Inside a trainer's handle, a patient's fingers press this piece onto a beam load cell, up to 98 N. Take the handle's axis, with heights from the forearm's axis. The cell is 12.7 mm square and centred on the axis, from height 24 to 104, with M4 threads in its front face at heights 84 and 99. The handle's core holds its lower end. Its free upper end moves back 0.4 mm at full load and meets a stop at 0.6. Behind the bar, the handle's core has a flat 5 mm ahead of the axis, from height 14 to 140. A foam sleeve with a 37 mm bore covers everything and must not press on the bar at rest. The force may come at any height. Hands are warm and damp; 100 handles are built a year.

Only the cell may carry the bar, otherwise part of the squeeze goes unmeasured. It is a slice of a 36 mm cylinder, 124 mm long. That leaves 0.5 mm under the sleeve, 1 mm at each end and 2.85 mm to the core's flat, more than the cell can ever move.

A raised pad, 1.5 mm high and 26 mm long, touches the cell at its two screws. The rest stands clear, so the cell can bend freely. The M4 heads lie below the round surface, in counterbores.

The worst squeeze is at the lower end, 69 mm from the lower screw, where hole and counterbore leave a section modulus of about 190 mm³: 98 × 0.069 = 6.8 N m, or up to 36 MPa. PA12 breaks at about 45 MPa, and its tip would bend about 3 mm. At height 24 only 1.5 mm parts the bar from the cell's fixed end, and in PA12 it would touch there from about 55 N: part of a harder squeeze near the lower end would go unmeasured.

The bar is therefore made of aluminium 6061-T6. Its tip bends less than 0.1 mm, and the metal bears over six times the stress. With the cell's own 0.4 mm, the bar comes about 0.5 mm nearer to the fixed end at 98 N, and 1 mm stays free. Printing in nylon powder would make slice, pad and counterbores at once, but milling them from round bar needs no special tool for 100 a year either.

CAD program (CadQuery, mm):

```python
"""Grip bar. The fingers press it onto the load cell; at rest the sleeve stands clear of it."""

import cadquery as cq

CLEARANCE = {3: 3.4, 4: 4.5, 5: 5.5, 6: 6.6, 8: 9, 12: 13.5}
COUNTERBORE = {3: 6.5, 4: 8, 5: 9.5, 6: 11, 8: 14}

CORE_D = 37
CORE_TOP = 148
CELL, CELL_Z, CELL_HOLES = 12.7, (24, 104), ((29, 44), (84, 99))  # 80 mm beam load cell
SCREW_D = 4
SCREW_GRIP = 6
SCREW_SINK = 7  # depth of the counterbore

# Aluminium 6061-T6: in nylon it would bend onto the cell's fixed end
bar = (
    cq.Workplane("XY", origin=(0, 0, CELL_Z[0] - 9))
    .circle((CORE_D - 1) / 2)
    .extrude(CORE_TOP - CELL_Z[0])
)
bar = bar.cut(
    cq.Workplane("XY", origin=(-CORE_D, 0, 0))
    .box(CORE_D + CELL / 2 + 1.5, 2 * CORE_D, CORE_TOP, centered=(False, True, False))
)
bar = bar.union(
    cq.Workplane("XY", origin=(CELL / 2, 0, CELL_HOLES[1][0] - 6))
    .box(2, CELL, CELL_Z[1] - CELL_HOLES[1][0] + 6, centered=(False, True, False))
)
bar = (
    bar.copyWorkplane(cq.Workplane("YZ", origin=(CELL / 2 + SCREW_GRIP + SCREW_SINK, 0, 0)))
    .pushPoints([(0, z) for z in CELL_HOLES[1]])
    .cboreHole(CLEARANCE[SCREW_D], COUNTERBORE[SCREW_D], SCREW_SINK)
)

result = bar
```
